Please design the control panel that sits on a robot's metal deck: an emergency stop, three push buttons and a socket unit for the customer's equipment. 300 a year, indoor use, and people will slap the stop.

Zero is the panel's middle on the deck, x toward the tail. The deck has M5 threads at y = ±95 and an opening of 140 x 160 mm centred at x = −6. A customer's plate may lie 17 mm above the deck, with a window over the buttons, which go in a row across at x = −59. The stop needs a 22.3 mm hole; its head is 40 mm wide and its contacts 38 mm along the row. The buttons need 19.2 mm holes and have 22 mm heads. The socket unit, centred at x = 17, drops into a 50 x 74 mm opening, is held from below by M3 screws on 62 x 86 mm, and its lid adds 5 mm.

The panel needs a raised face, a flat seat and many openings, all of which can face one way. That suits a simple two-part injection mould without slides, which is what 300 a year can carry. PC-ABS takes knocks well.

A 4 mm flange, 175 x 205 mm, covers the deck's opening and takes two countersunk screws. Inside it, a hollow field of 163 x 176 mm rises to 10 mm with a 3 mm face. With the lid on, that makes 15 mm, 2 below the customer's plate. The sides have 3° and 5° of draft.

The row has a pitch of 37.5 mm. That leaves 6.5 mm between the stop's head and the next button, and the stop's contacts end at y = 75, inside the opening. The stop's hole lies about 8 mm from the field's side wall, which stiffens the face there; slaps are still to be tested. A low crescent ridge, 1.8 mm high, runs across behind the lid.

CAD program (build123d, mm):

```python
"""Operator panel."""

import math
from functools import cache
from build123d import *

PANEL_L = 175
PANEL_W = 205
PANEL_R = 16
PANEL_SCREW_Y = 190
FIELD_L, FIELD_W, FIELD_R, FIELD_EDGE, FIELD_ROOT = 163, 176, 10, 4, 1
PANEL_FLANGE, PANEL_H, PANEL_WALL, PANEL_DRAFT = 4, 10, 3, 5
FLANGE_DRAFT = 3  # the gate is trimmed flush with this rim
BUTTON_X, BUTTON_PITCH, STOP_HOLE, BUTTON_HOLE = -59, 37.5, 22.3, 19.2
BROW_X, BROW_L, BROW_W, BROW_H, BROW_BOW = 72, 146, 9, 2, 7
LID_X = 17
PORT_CUT = (50, 74)
PORT_SCREWS = (62, 86)
CLEAR = {3: 3.4, 4: 4.5, 5: 5.5, 6: 6.6, 8: 9, 10: 11}
SINK_D = 11.2  # head of ISO 10642 M5
SIDES = (1, -1)


def tan(degrees):
    return math.tan(math.radians(degrees))


PANEL_SCREWS = [(0, s * PANEL_SCREW_Y / 2) for s in SIDES]
BUTTONS = [(BUTTON_X, BUTTON_PITCH * k) for k in (1.5, 0.5, -0.5, -1.5)]  # the stop button first


@cache
def panel_room():
    """The hollow under the panel's raised field."""
    with BuildPart() as room:
        with BuildSketch():
            grown = PANEL_FLANGE * tan(PANEL_DRAFT) - PANEL_WALL
            RectangleRounded(FIELD_L + 2 * grown, FIELD_W + 2 * grown, FIELD_R + grown)
        extrude(amount=PANEL_H - PANEL_WALL, taper=PANEL_DRAFT)
        fillet(room.edges().group_by(Axis.Z)[-1], FIELD_EDGE - PANEL_WALL + 0.5)
    return room.part


crest = Vector(BROW_BOW, 0, BROW_H)
brow_r = BROW_L**2 / (8 * crest.length)
with BuildPart() as panel:
    with BuildSketch():
        RectangleRounded(PANEL_L, PANEL_W, PANEL_R)
    extrude(amount=PANEL_FLANGE, taper=FLANGE_DRAFT)
    with BuildSketch(Plane.XY.offset(PANEL_FLANGE)):
        RectangleRounded(FIELD_L, FIELD_W, FIELD_R)
    extrude(amount=PANEL_H - PANEL_FLANGE, taper=PANEL_DRAFT)
    fillet(panel.edges().group_by(Axis.Z)[-1], FIELD_EDGE)
    fillet(panel.faces().filter_by(Plane.XY).sort_by(Axis.Z)[1].inner_wires().edges(), FIELD_ROOT)
    swing = math.degrees(BROW_L / 2 / brow_r) + 0.1
    axis = Axis(Vector(BROW_X, 0, PANEL_H + BROW_H) - crest.normalized() * brow_r, (BROW_H, 0, -BROW_BOW))
    with BuildSketch(Plane.XZ, mode=Mode.PRIVATE) as brow:  # a crescent ridge that fades out at both ends
        Polygon((BROW_X - BROW_W / 2, PANEL_H - 0.1), (BROW_X + BROW_W / 2, PANEL_H - 0.1), (BROW_X, PANEL_H + BROW_H), align=None)
        fillet(brow.vertices().sort_by(Axis.Y)[-1], 2)
    revolve(brow.sketch.rotate(axis, -swing), axis, 2 * swing)
    add(panel_room(), mode=Mode.SUBTRACT)
    with BuildSketch():
        for spot, d in zip(BUTTONS, (STOP_HOLE, *[BUTTON_HOLE] * 3)):
            with Locations(spot):
                Circle(d / 2)
        with Locations((LID_X, 0)):
            RectangleRounded(*PORT_CUT, 2)
            with GridLocations(*PORT_SCREWS, 2, 2):
                Circle(CLEAR[3] / 2)
    extrude(amount=PANEL_H, mode=Mode.SUBTRACT)
    with Locations([(x, y, PANEL_FLANGE) for x, y in PANEL_SCREWS]):
        CounterSinkHole(CLEAR[5] / 2, SINK_D / 2, counter_sink_angle=90)

result = panel.part
```
